This piece carries the tool end of a small robot arm on its last joint. Datum: the mouth of the joint's housing, inwards positive.

- Output flange: a 62.04 mm spigot from +2 to +12.5 mm, then a 69 mm collar. Eight radial M3 threads at +7.5 mm from 22.5°; a 3 mm dowel stands out at 180°, +10.5 mm.
- Housing: a fixed 77 mm bore for a 73 × 77 × 3 lip seal. Zero marks outside its mouth at 90° and 270°, which marks on this piece meet when the joint stands at zero.
- Tool cup: meets at −7 mm, with a 56 mm bore, eight M3 screws on a 62 mm circle from 22.5° reaching 5 mm past the joint, and a 3 mm dowel 31.5 mm out at 31.5°. The screws' heads are bedded in sealant.
- Light ring: soft, 70.5 mm inside and 78.5 mm outside, squeezed between the cup and this piece's face at −7 mm. It seals the windows between the cup's posts.
- Circuit board: spacers at −8.5 mm, four M2.5 screws on a 45 mm circle from 45°; six strands pass through the middle.

The joint's brake can pass 40 N·m, and the load tilts with 7 N·m. Dust and splashes outside. 600 a year.

Everything here is round and must share one axis, so the piece is turned from 6061-T6 bar, then drilled, tapped and anodised.

The neck is 73 mm outside, for the seal, and 62 mm inside. The output flange is shrunk in by 0.04 mm. Eight countersunk M3 screws lock it, and a slot in the neck's end takes the radial dowel. At 40 N·m each screw sees 40 / 0.031 / 8 = 161 N.

An 81 mm rim begins 0.5 mm outside the housing's mouth, so it turns without rubbing. On its other side a pilot 2.5 mm long centres the cup. The eight M3 threads are blind, which keeps dirt out of the joint.

Between neck and pilot stands a 10 mm floor, thick enough for blind M2.5 threads under the board. Its 24 mm hole lets the wires through with room to turn.

The part in CadQuery (millimetres):

```python
"""Tool neck."""

import math
import cadquery as cq

SEAM = 0.5  # running gap between two links
SLIP = 0.04
PILOT = 2.5
SUNK = 0.3  # countersunk heads lie this far under the surface
PITCH = {2.5: 0.45, 3: 0.5}
CLEAR = {3: 3.4}
DRILL_POINT = 140
D = 82
NECK, NECK_BORE, NECK_LENGTH, NECK_SCREW, NECK_SCREW_AT = 73, 62, 13, 3, 8
FLANGE = 2
MARK_D, MARK_LENGTH, MARK_DEPTH = 2, 4, 0.6  # zero marks at the seams
NECK_SCREWS, NECK_START = 8, 22.5
DOWEL = (3, 6)
CLOCK_ANGLE, CLOCK_SLOT = 180, 4  # a radial dowel clocks each link in a slot in the end of its neck
BOARD_SCREW = (2.5, 10)
TOOL_RING = -7
TOOL_BORE = 56
TOOL_POSTS = 70
TOOL_BOSS = 1.5
TOOL_PILOT_BORE, TOOL_DOWEL_ANGLE = 53, 31.5  # a dowel in one post clocks the tool flange to the last axis
TOOL_CIRCLE = 62
SPACER_CIRCLE = 45


def blind_hole(d, depth, core, deep):
    """A hole up from the origin, with the deeper pilot drill and its point."""
    tip = deep + core / 2 / math.tan(math.radians(DRILL_POINT / 2))
    return (
        cq.Workplane("XZ")
        .polyline([(0, -1), (d / 2, -1), (d / 2, depth), (core / 2, depth), (core / 2, deep), (0, tip)])
        .close()
        .revolve(360, (0, 0, 0), (0, 1, 0))
        .val()
    )


def tapped(d, depth):
    return blind_hole(d, depth, d - PITCH[d], depth + 2 * PITCH[d])


def reamed(d, depth):
    return blind_hole(d, depth, d - 0.2, depth + 0.6)


def on_circle(hole, diameter, count, start, z):
    return (
        cq.Workplane("XY", origin=(0, 0, z))
        .polarArray(diameter / 2, start, 360, count)
        .eachpoint(lambda loc: hole.moved(loc), True)
    )


def neck_hole():
    """Radial screws lock a joint's output flange, which is shrunk into the neck of the next link."""
    r, z = CLEAR[NECK_SCREW] / 2, NECK_SCREW_AT - SEAM
    sink = 2.24 * NECK_SCREW / 2 + SUNK
    outer, inner = NECK / 2, NECK_BORE / 2 - 1
    return (
        cq.Workplane("XZ")
        .polyline([(outer + 1, z), (outer + 1, z + sink + 1), (outer - sink + r, z + r), (inner, z + r), (inner, z)])
        .close()
        .revolve(360, (0, z, 0), (1, z, 0))
    )


def clock_slot():
    """The room of a radial slot in the end face of a neck."""
    return (
        cq.Workplane("XY", origin=(0, 0, NECK_LENGTH - SEAM - CLOCK_SLOT))
        .box(NECK / 2 + 1, DOWEL[0] + SLIP, CLOCK_SLOT + 1, centered=(False, True, False))
        .rotate((0, 0, 0), (0, 0, 1), CLOCK_ANGLE)
    )


pilot, end, seat = (TOOL_BORE - SLIP) / 2, TOOL_RING - PILOT, TOOL_RING - TOOL_BOSS
rim, neck, neck_bore = (D - 1) / 2, NECK / 2, NECK_BORE / 2
top, floor = NECK_LENGTH - SEAM, FLANGE - 0.5

section = [
    (TOOL_PILOT_BORE / 2, end),
    (pilot - 0.3, end), (pilot, end + 0.3),
    (pilot, TOOL_RING),
    (rim - 1, TOOL_RING), (rim, TOOL_RING + 1),
    (rim, -SEAM - 0.3), (rim - 0.3, -SEAM),
    (neck, -SEAM),
    (neck, top - 0.8), (neck - 0.8, top),
    (neck_bore + 0.8, top), (neck_bore, top - 0.8),
    (neck_bore, floor),
    (12.5, floor), (12, floor - 0.5),
    (12, seat + 0.5), (12.5, seat),
    (TOOL_PILOT_BORE / 2, seat),
]

part = cq.Workplane("XZ").polyline(section).close().revolve(360, (0, 0, 0), (0, 1, 0))
part = part.cut(clock_slot())

# flange screws, clocking dowel and board screws
part = part.cut(on_circle(tapped(3, 5.8), TOOL_CIRCLE, 8, NECK_START, TOOL_RING))
part = part.cut(on_circle(reamed(DOWEL[0], DOWEL[1] / 2), (TOOL_BORE + TOOL_POSTS) / 2, 1, TOOL_DOWEL_ANGLE, TOOL_RING))
part = part.cut(on_circle(tapped(BOARD_SCREW[0], 6.5), SPACER_CIRCLE, 4, 45, seat))

for k in range(NECK_SCREWS):
    part = part.cut(neck_hole().rotate((0, 0, 0), (0, 0, 1), NECK_START + 360 * k / NECK_SCREWS))

marks = (
    cq.Workplane("XY", origin=(0, 0, -SEAM - MARK_LENGTH))
    .polarArray(rim + MARK_D / 2 - MARK_DEPTH, 90, 360, 2)
    .circle(MARK_D / 2)
    .extrude(MARK_LENGTH + 1)
)

result = part.cut(marks)
```
